Forty times a year we need the middle plate of a drone's frame, clamped between lower rails and upper risers, both 25 mm wide at x = ±184.5 (x across, y rearward from the frame's centre; rails y -326 to 300, risers 150 to 300). Arm seats, 45 × 60 mm, bear on it from below at (±238, -231) and from above at (±238, 231), along arms 43° from x. Each has M5 screws at ±13 along and ±24.5 across, and two 5 mm pins at ±24.5 across; front arms load it in its plane with 2.7 kN each, rear arms with 1.8 kN. Frame bolts are M5: in the rails at y = -316, -255, -205, -60, 100, 205, 255 and 288, and at x = ±110 in two cross beams, 25 mm wide, which lie under the plate at y = -133 and 287.5. A 312 × 156 mm battery drops in at y = -226 and is held by M5 screws at (±184.5, -230). Two hoppers below are filled through x ±170, y ±120, and their open lids stand up through the plate as far back as y = 155. Electronics with M3 feet stand around y = 228, and their cables must pass down. The rear arms' power leads rise from the rails into the risers at (±184.5, 181). It works in rain and dust.

All four arms meet in this plate, so it has an ear at each corner, out to x = ±278. I cut it by laser from 3 mm 6061-T6 and anodise it. The front seats govern: 2.7 kN on two 5 mm pins is 2,700 / 30 = 90 MPa of bearing. All eight pin holes are reamed together with their seats.

The battery bay is a notch open to the front, 344 mm wide. Behind it a 25 mm strip ties the two sides together, and then comes the filling window, from y = -120.5 to 161 and also 344 mm wide. The area behind the window stays solid and carries the electronics on six tapped M3 holes.

Five 17 mm holes are sized for grommets: three let the electronics' cables down, and two let the rear arms' leads up from rail to riser. The battery's screws are undone at every change and need a harder thread than aluminium gives. Their holes are therefore 6.4 mm, for pressed-in steel nuts.

The model, in CadQuery:

```python
"""Deck."""

import math
import cadquery as cq

SIDES = (-1, 1)
CLEAR = {3: 3.4, 4: 4.5, 5: 5.5, 8: 8.5}  # clearance holes
PLATE = 3
RAIL_W = 25
BAY_X = 172
RAIL_X = BAY_X + RAIL_W / 2
FRAME_FRONT, FRAME_REAR = -326, 300
BAY_FRONT = 165
CROSS_Y = (-133, FRAME_REAR - RAIL_W / 2)
CROSS_BOLT_X = 110
FRONT_W = 20
FRONT_Y = FRAME_FRONT + FRONT_W / 2
LEG_Y, SOCKET_BOLT = 230, 25
SHORT_BOLT_Y = (-60, 100)
REAR_BOLT_Y = 288
RISE_Y = 181
DECK_WAY_X, DECK_WAY_Y, DECK_WAY_D = 148, 185, 17
SEAT_X = 238
SEAT_Y = 231
ARM_HEADING = 43
SADDLE_BOLT_Y = 24.5
SADDLE_BOLTS = [(i * 13, j * SADDLE_BOLT_Y) for i in SIDES for j in SIDES]
SHEAR_PIN = (5, 12)
CLINCH_HOLE = 6.4
AVIONICS_Y, PILOT_X, PILOT_SIZE, HUB_X, HUB_SIZE = 228, -62, (110, 70, 34), 62, (90, 64, 24)


def polar(radius, degrees):
    return radius * math.cos(math.radians(degrees)), radius * math.sin(math.radians(degrees))


def draw(plane, corners):
    """A closed outline on the workplane; the third number rounds that corner."""
    points = [cq.Vector(x, y, 0) for x, y, _ in corners]
    for i, (x, y, radius) in enumerate(corners):
        corner = points[i]
        back = (points[i - 1] - corner).normalized()
        ahead = (points[(i + 1) % len(points)] - corner).normalized()
        half_angle = back.getAngle(ahead) / 2
        reach = radius / math.tan(half_angle)
        start, end = corner + back * reach, corner + ahead * reach
        middle = corner + (back + ahead).normalized() * (radius / math.sin(half_angle) - radius)
        plane = plane.lineTo(start.x, start.y) if i else plane.moveTo(start.x, start.y)
        plane = plane.threePointArc((middle.x, middle.y), (end.x, end.y))
    return plane.close()


def mirrored(half):
    """The corners of an outline that is symmetric about x = 0."""
    return [*half, *[(-c[0], *c[1:]) for c in reversed(half)]]


def seat_point(along, across):
    """A point on the right rear arm seat, in plan."""
    (ax, ay), (bx, by) = polar(along, ARM_HEADING), polar(across, ARM_HEADING + 90)
    return SEAT_X + ax + bx, SEAT_Y + ay + by


def both_sides(points):
    return [(i * x, y) for x, y in points for i in SIDES]


EDGE_X = BAY_X + RAIL_W + 4
EAR = [(EDGE_X, 148, 20), (*seat_point(26, -35), 6), (*seat_point(26, 35), 6)]
REAR_EDGE = [*EAR, (EDGE_X, FRAME_REAR, 4)]
FRONT_EDGE = [(EDGE_X, FRAME_FRONT, 3), (EDGE_X, -FRAME_REAR, 10), *[(x, -y, r) for x, y, r in reversed(EAR)]]
REAR_SEAT_BOLTS = both_sides([seat_point(*p) for p in SADDLE_BOLTS])
FRONT_SEAT_BOLTS = [(x, -y) for x, y in REAR_SEAT_BOLTS]
FRONT_LEG_BOLTS = both_sides([(RAIL_X, -LEG_Y + j * SOCKET_BOLT) for j in SIDES])
REAR_LEG_BOLTS = [(x, -y) for x, y in FRONT_LEG_BOLTS]
CORNER_BOLTS = both_sides([(RAIL_X, REAR_BOLT_Y)])
STUDS = CORNER_BOLTS + REAR_LEG_BOLTS
RAIL_BOLTS = both_sides([(RAIL_X, y) for y in SHORT_BOLT_Y] + [(CROSS_BOLT_X, y) for y in CROSS_Y])
FRONT_CORNERS = both_sides([(RAIL_X, FRONT_Y)])
REAR_PINS = both_sides([seat_point(0, j * SADDLE_BOLT_Y) for j in SIDES])
FRONT_PINS = [(x, -y) for x, y in REAR_PINS]
BATTERY_SCREWS = both_sides([(RAIL_X, -LEG_Y)])
PILOT_SCREWS = [(PILOT_X + i * 45, AVIONICS_Y + j * (PILOT_SIZE[1] / 2 + 5)) for i in SIDES for j in SIDES]
HUB_FEET = [(HUB_X + i * 35, AVIONICS_Y + i * (HUB_SIZE[1] / 2 + 5)) for i in SIDES]
KIT_WAY = (10, BAY_FRONT + 13)
DECK_WAYS = [*both_sides([(RAIL_X, RISE_Y), (DECK_WAY_X, DECK_WAY_Y)]), KIT_WAY]


def window(plane, half_width, y0, y1, radius=6):
    return draw(plane, mirrored([(half_width, y0, radius), (half_width, y1, radius)]))


flat = draw(
    cq.Workplane("XY"),
    mirrored([(BAY_X, CROSS_Y[0] - RAIL_W / 2, 2), (BAY_X, FRAME_FRONT, 3), *FRONT_EDGE, *REAR_EDGE]),
)
flat = window(flat, BAY_X, CROSS_Y[0] + RAIL_W / 2, BAY_FRONT - 4, 3)  # the middle hoppers are filled through here

result = (
    flat
    .pushPoints(FRONT_SEAT_BOLTS + REAR_SEAT_BOLTS + FRONT_LEG_BOLTS + RAIL_BOLTS + FRONT_CORNERS + STUDS)
    .circle(CLEAR[5] / 2)
    .pushPoints(DECK_WAYS)
    .circle(DECK_WAY_D / 2)
    # Threads are plain at the major diameter
    .pushPoints(PILOT_SCREWS + HUB_FEET)
    .circle(3 / 2)
    .pushPoints(FRONT_PINS + REAR_PINS)
    .circle(SHEAR_PIN[0] / 2)
    .pushPoints(BATTERY_SCREWS)
    .circle(CLINCH_HOLE / 2)
    .extrude(PLATE)
)
```
